This is the sliding spine of a hand-lifted drop tester. It joins a striker below to a weight above. All heights are from its lower end.

- Two 25 mm ball bushes with wiper seals run on it between 30 and 383 mm. It enters them from above, lower end first.
- The striker's adapter has an M12 stud, 23 mm long, with a 12.96 mm locating spigot 4 mm long.
- The weight slides over the upper end and rests on it at 835 mm. An M12 screw enters the end by up to 26 mm.
- A clamped hub occupies 460 to 482 mm, and a lifting collar 512 to 537 mm. Neither may slide upward.
- A 6.3 kN blow pushes the hub up, at most 26 mm from the axis.
- The shaft must be held against turning while the end threads are tightened.
- It may weigh at most 3.5 kg. One is made a year.

Ball bushes need a hard, round track, so I start with hardened and ground 25 mm shafting and leave its running surface as bought. At 835 mm it weighs about 3.2 kg. The blow's 6.3 kN × 26 mm = 164 N·m gives at most 107 MPa in bending.

Both ends are faced and tapped M12 to 30 mm in the softer core. A 13 mm recess, 5 mm deep, centres the striker's spigot. The upper end is the same.

Two 23.9 mm grooves take circlips directly above the hub and the collar. The blow then does not rely on clamp friction alone. Both grooves lie above the running zone and never pass a seal.

A spanner fits two flats at the foot, 22 mm across and 9 mm long. They run out at 45 degrees so that they slide through the seals during assembly, and they end below the running zone. Grooves and flats are cut in the hard surface.

The model, in OpenSCAD:

```openscad
// Drop shaft.

$fn = 96;

PITCH = 1.75;  // M12
TAP_DRILL = 10.2;
DRILL_POINT = 118;
EDGE = 1;
SHAFT_D = 25;
SHAFT_L = 835;
SHAFT_Z = 160;
THREAD_D = 12;  // M12 in both ends
SHAFT_THREAD = 30;
RECESS_D = 13;
RECESS_L = 5;
SHAFT_FLATS = 22;  // a spanner holds the shaft at its foot while adapter and weight screw are tightened
SHAFT_FLAT_L = 9;
COLLAR_H = 25;
COLLAR_Z = 672;
ARM_H = 22;
ARM_Z = 620;
RING_T = 1.2;  // DIN 471 25 x 1.2
RING_GROOVE = 23.9;
RING_SLOT = 1.3;
RING_Z = [ARM_Z + ARM_H, COLLAR_Z + COLLAR_H];  // the shaft hangs by one on the hub and by one on the collar
eps = 0.01;

function drill_point(d) = d / 2 / tan(DRILL_POINT / 2);

// A blind tapped hole is drilled three pitches deeper than its thread.
function pilot_depth(depth) = depth + 3 * PITCH;

// A blind tapped hole from the face down: the thread, the pilot below it and the drill's point.
module blind_tapped(d, depth) {
    pilot = TAP_DRILL / 2;
    floor_z = -pilot_depth(depth);
    rotate_extrude()
        polygon([
            [0, eps], [d / 2, eps], [d / 2, -depth], [pilot, -depth],
            [pilot, floor_z], [0, floor_z - drill_point(2 * pilot)]
        ]);
}

module end_bore() {
    blind_tapped(THREAD_D, SHAFT_THREAD);
    translate([0, 0, -RECESS_L])
        cylinder(d = RECESS_D, h = RECESS_L + eps);
}

module bar() {
    r = SHAFT_D / 2;
    rotate_extrude()
        polygon([
            [0, 0], [r - EDGE, 0], [r, EDGE],
            [r, SHAFT_L - EDGE], [r - EDGE, SHAFT_L], [0, SHAFT_L]
        ]);
}

module ring_groove() {
    difference() {
        cylinder(r = SHAFT_D, h = RING_SLOT, center = true);
        cylinder(d = RING_GROOVE, h = RING_SLOT + 2 * eps, center = true);
    }
}

// the flats run out at 45 degrees, so that they pass the seals
module flats() {
    flat = SHAFT_FLATS / 2;
    run_out = SHAFT_D - SHAFT_FLATS;
    for (a = [0, 180])
        rotate([0, 0, a])
            rotate([90, 0, 90])
                linear_extrude(height = 2 * SHAFT_D, center = true)
                    polygon([
                        [flat, -eps], [flat + run_out, -eps],
                        [flat + run_out, SHAFT_FLAT_L + run_out], [flat, SHAFT_FLAT_L]
                    ]);
}

module shaft() {
    difference() {
        bar();
        translate([0, 0, SHAFT_L]) end_bore();
        rotate([180, 0, 0]) end_bore();
        for (z = RING_Z)
            translate([0, 0, z - SHAFT_Z + RING_T / 2]) ring_groove();
        flats();
    }
}

shaft();
```
